- Front and side walls of a vented hydraulic oil tank of about 90 L.
- Seen from above, with the front left corner as datum, the tank's corners are at (0, 0), (980, 0), (980, 702) and (0, 245) mm. A separate slanted wall closes the back.
- Floor and top are flat and 244 mm apart.
- Two round fittings with 36 mm pilots enter the right wall: a drain 520 mm from the front with its centre 13 mm above the lower edge, and a level glass at 590 mm and 195 mm up. The floor lies under the walls; at the drain its edge has a notch, 26 mm wide and 3 mm deep, for the pilot, and is welded to the fitting.
- The drain must let out the last oil.
- Load: the oil's own head only. It must stay oil-tight for years.
- 120 a year.

Leaks start at seams, so the three walls are one strip of 3 mm S235, laser-cut and bent twice. That leaves upright seams only where the back wall joins. The oil's head is tiny; 3 mm is chosen for a sound continuous weld and a wall that does not drum.

The bends have a 3 mm inner radius. The left wall is 246 mm deep and the right one nearly 700 mm, both cut square. At the slanted back they end within about a millimetre of its faces, and the weld closes the rest.

The two holes are 36.5 mm, which gives the pilots a little play for welding. The drain's hole has its centre only 13 mm up, less than its radius, so it opens through the lower edge. That is intended: the fitting's bore comes level with the floor, and no sump of old oil stays behind once the drain cock is screwed out of it. Through the cock alone more than 2 L stay: its tail is 16 mm thick, so its bore lies at least 5 mm above the floor. A closed hole would have to sit higher.

CAD program (build123d, mm):

```python
"""Tank shell."""

import math
from collections import namedtuple
from build123d import *

Tube = namedtuple("Tube", "w h wall")
UP = (0, 0, 1)
LEFT = (-1, 0, 0)
ON_BASE = (Align.CENTER, Align.CENTER, Align.MIN)
SIDE_TUBE = Tube(60, 60, 4)
BASE_H = SIDE_TUBE.h
TANK_W = 980
TANK_SHORT = 245
TANK_SLANT = 25
TANK_T = 3
TANK_FOOT_T = 10
TANK_TOP = 320
TANK_Z = BASE_H + TANK_FOOT_T
WALL_H = TANK_TOP - TANK_Z - 2 * TANK_T
BOSS_PILOT = 36
SIDE_BOSSES = {"drain": (520, 13), "level": (590, 195)}  # from the front along the right wall, and up


def tan(angle):
    return math.tan(math.radians(angle))


def tank_depth(x):
    """From the tank's front to the outside of its back wall, x from its left side."""
    return TANK_SHORT + x * tan(TANK_SLANT)


def peg(at, along, d, length, mode=Mode.ADD):
    with Locations(Plane(at, z_dir=along)):
        Cylinder(d / 2, length, align=ON_BASE, mode=mode)


def strip(path, t):
    """Section of a folded strip along this centre line, with inner radii of one thickness."""
    points = [Vector(p) for p in path]
    ways = [(b - a).normalized() for a, b in zip(points, points[1:])]
    sides = [Vector(-way.Y, way.X) * t / 2 for way in ways]
    sides = [sides[0], *(a + b for a, b in zip(sides, sides[1:])), sides[-1]]
    with BuildSketch() as sketch:
        Polygon(*(p - s for p, s in zip(points, sides)), *[p + s for p, s in zip(points, sides)][::-1], align=None)
        for point, side, before, after in zip(points[1:], sides[1:], ways, ways[1:]):
            inward = side * before.cross(after).Z
            fillet(sketch.vertices().sort_by_distance(point + inward)[0], t)
            fillet(sketch.vertices().sort_by_distance(point - inward)[0], 2 * t)
    return sketch.sketch


mid = TANK_T / 2
path = [(mid, tank_depth(0) + 1), (mid, mid), (TANK_W - mid, mid), (TANK_W - mid, tank_depth(TANK_W - TANK_T) - 1)]
with BuildPart() as part:
    extrude(strip(path, TANK_T), WALL_H, dir=UP)
    for y, z in SIDE_BOSSES.values():
        peg((TANK_W, y, z), LEFT, BOSS_PILOT + 0.5, TANK_T, Mode.SUBTRACT)

result = part.part
```
